Each half-tooth of a linear motor's core needs an insulating former for 55 turns of wire, 1.35 mm over its enamel; with 36 to a motor, that makes 18,000 a year. From a datum where the tooth's axis leaves the core's spine, the tooth is 8.5 mm wide, 40 mm high give or take half a 0.5 mm sheet, and 29.4 mm long, with 0.5 mm root fillets and neighbours at 20 mm pitch. Where two phases meet, a 0.25 mm film stands between the neighbouring formers. A steel plate lies 29 mm above the axis and a wiring board 27.5 mm below it, whose two holes for the wire ends sit 0.7 mm behind the spine's face, one on the tooth's centre line and one 8 mm to the right of it, seen from the spine toward the tip; the wound former is slid on from the tip, cast in resin and runs at up to 130 °C.

Glass-filled PBT stands the heat, and at 18,000 a year the part is moulded. The mould's halves form the winding space. Two slides form the bore and meet at its waist, 8.8 × 40.6 mm, from which it widens by 0.6° a side both ways. At the spine it flares over the tooth's root fillets.

The tube is 10.7 mm wide, so its wall is 0.95 mm at the waist. Between the flanges 26.3 mm are free for 19 turns of 1.35 mm. Layers of 19, 18 and 18 make the 55, and they build up to 18.8 mm, inside flanges 19.4 mm wide. These leave 0.6 mm to the neighbour, or 0.3 mm when both formers lean together by their 0.15 mm of play, which still takes the film. The length of 28.5 mm leaves 0.9 mm of resin at the tip.

Both wire ends pass through windows in the spine's flange and turn down into 1.4 mm grooves, which aim them at the board's holes. The flange keeps a square corner there to carry the outer groove.

The model, in FreeCAD:

```python
"""Bobbin. Along y, from the spine at y = 0."""

import math
import FreeCAD as App
import Part
from FreeCAD import Vector

DRAFT = 1
TOOTH_W = 8.5
LAMINATIONS, LAMINATION_T, LAMINATION_R = 80, 0.5, 0.5
STACK_H = LAMINATIONS * LAMINATION_T
BOBBIN_L = 28.5  # 19 turns to a layer
BOBBIN_PLAY, STACK_PLAY = 0.3, 0.6  # at the waist of the bore, across the tooth and over the stack, which is built to half a sheet
BOBBIN_DRAFT = 0.6
TUBE_W, TUBE_H, TUBE_R = 10.7, 43.4, 1.2
FLANGE_W, FLANGE_H, FLANGE_R, FLANGE_T = 19.4, 55, 6, 1
FLANGE_ROOT = FLANGE_T + FLANGE_W / 2 * math.tan(math.radians(BOBBIN_DRAFT))
WIRE_OVERALL = 1.35
LAYERS = 3
WINDING_BUILD = LAYERS * WIRE_OVERALL  # layer on layer, which leaves 0.3 a side within the flanges for the wire's bow; nested layers leave 0.66
GUIDE_W, GUIDE_L, GUIDE_GROOVE, GUIDE_ROOF = 3.4, 1.6, 1.4, 0.9  # each end of the wire leaves by a window in the spine's flange and is bent down into a groove
LEAD_WINDOW_H = 1.8
LEAD_XS = (0, (FLANGE_W - GUIDE_W) / 2)  # start and finish of the wire; the finish is taped back along the winding's corner
RETURN_R = TUBE_R + WINDING_BUILD + WIRE_OVERALL / 2  # from the centre of that corner
LEAD_ZS = (-TUBE_H / 2 - GUIDE_GROOVE / 2, TUBE_R - TUBE_H / 2 - math.sqrt(RETURN_R ** 2 - (LEAD_XS[1] + TUBE_R - TUBE_W / 2) ** 2))  # where they pass the flange


def rounded_face(corners):
    """A face at y = 0 from its corners, each as x, z and radius."""
    points = [Vector(x, 0, z) for x, z, r in corners]
    bends = []
    for i, (x, z, r) in enumerate(corners):
        p = points[i]
        if r == 0:
            bends.append((p, p, p))
            continue
        a = (points[i - 1] - p).normalize()
        b = (points[(i + 1) % len(points)] - p).normalize()
        half = a.getAngle(b) / 2
        middle = p + (a + b).normalize() * (r / math.sin(half) - r)
        bends.append((p + a * (r / math.tan(half)), middle, p + b * (r / math.tan(half))))
    edges = []
    for i, (start, middle, end) in enumerate(bends):
        edges.append(Part.makeLine(bends[i - 1][2], start))
        if corners[i][2] > 0:
            edges.append(Part.Arc(start, middle, end).toShape())
    return Part.Face(Part.Wire(edges))


def tube_outline():
    """The bobbin's winding face; its ends fall away from the parting line."""
    fall = TUBE_W / 2 * math.tan(math.radians(DRAFT))
    w, h, r = TUBE_W / 2, TUBE_H / 2, TUBE_R
    return rounded_face([(0, -h, 0), (w, fall - h, r), (w, h - fall, r), (0, h, 0), (-w, h - fall, r), (-w, fall - h, r)])


def bobbin_bore():
    """The room for the tooth, narrowest at its waist, and flared over the tooth's root."""
    flare = BOBBIN_L * math.tan(math.radians(BOBBIN_DRAFT))
    root = 2 * LAMINATION_R
    sections = []
    for y, more in ((0, root), (LAMINATION_R, flare), (BOBBIN_L / 2, 0), (BOBBIN_L, flare)):
        x, z = (TOOTH_W + BOBBIN_PLAY + more) / 2, (STACK_H + STACK_PLAY + more) / 2
        sections.append(Part.makePolygon([Vector(-x, y, -z), Vector(x, y, -z), Vector(x, y, z), Vector(-x, y, z), Vector(-x, y, -z)]))
    return Part.makeLoft(sections, True, True)


def flange_outline():
    """Rounded, but for the corner that carries the finish's guide."""
    w, h, r = FLANGE_W / 2, FLANGE_H / 2, FLANGE_R
    return rounded_face([(-w, -h, r), (w, -h, 0), (w, h, r), (-w, h, r)])


def lead_guides():
    """The two blocks on the back of the spine's flange, before their grooves are cut."""
    return [
        Part.makeBox(GUIDE_W, GUIDE_L, FLANGE_H / 2 + z + WIRE_OVERALL / 2 + GUIDE_ROOF, Vector(x - GUIDE_W / 2, -GUIDE_L, -FLANGE_H / 2))
        for x, z in zip(LEAD_XS, LEAD_ZS)
    ]


def lead_windows():
    """The start's window lies on the tube, under the layers; the finish's lies outside the last layer's corner."""
    return [
        Part.makeBox(GUIDE_GROOVE, FLANGE_ROOT, LEAD_WINDOW_H, Vector(x - GUIDE_GROOVE / 2, 0, z + WIRE_OVERALL / 2 - LEAD_WINDOW_H))
        for x, z in zip(LEAD_XS, LEAD_ZS)
    ]


along = Vector(0, BOBBIN_L, 0)
tube, flange = tube_outline().extrude(along), flange_outline().extrude(along)
bore, guides, windows, w = bobbin_bore(), lead_guides(), lead_windows(), FLANGE_W / 2

flanges = []
for profile in (  # both flanges, thickest on the parting line
    [(-w, 0), (w, 0), (w, FLANGE_T), (0, FLANGE_ROOT), (-w, FLANGE_T)],
    [(w, BOBBIN_L), (-w, BOBBIN_L), (-w, BOBBIN_L - FLANGE_T), (0, BOBBIN_L - FLANGE_ROOT), (w, BOBBIN_L - FLANGE_T)],
):
    points = [Vector(x, y, -FLANGE_H) for x, y in profile]
    blank = Part.Face(Part.makePolygon(points + points[:1])).extrude(Vector(0, 0, 2 * FLANGE_H))
    flanges.append(blank.common(flange))

bobbin = tube.multiFuse(flanges + guides).removeSplitter()
grooves = [
    Part.makeBox(GUIDE_GROOVE, GUIDE_L, FLANGE_H / 4, Vector(x - GUIDE_GROOVE / 2, -GUIDE_L, z + WIRE_OVERALL / 2 - FLANGE_H / 4))
    for x, z in zip(LEAD_XS, LEAD_ZS)
]
for tool in grooves + windows + [bore]:
    bobbin = bobbin.cut(tool)

result = bobbin.removeSplitter()
Part.show(result)
```
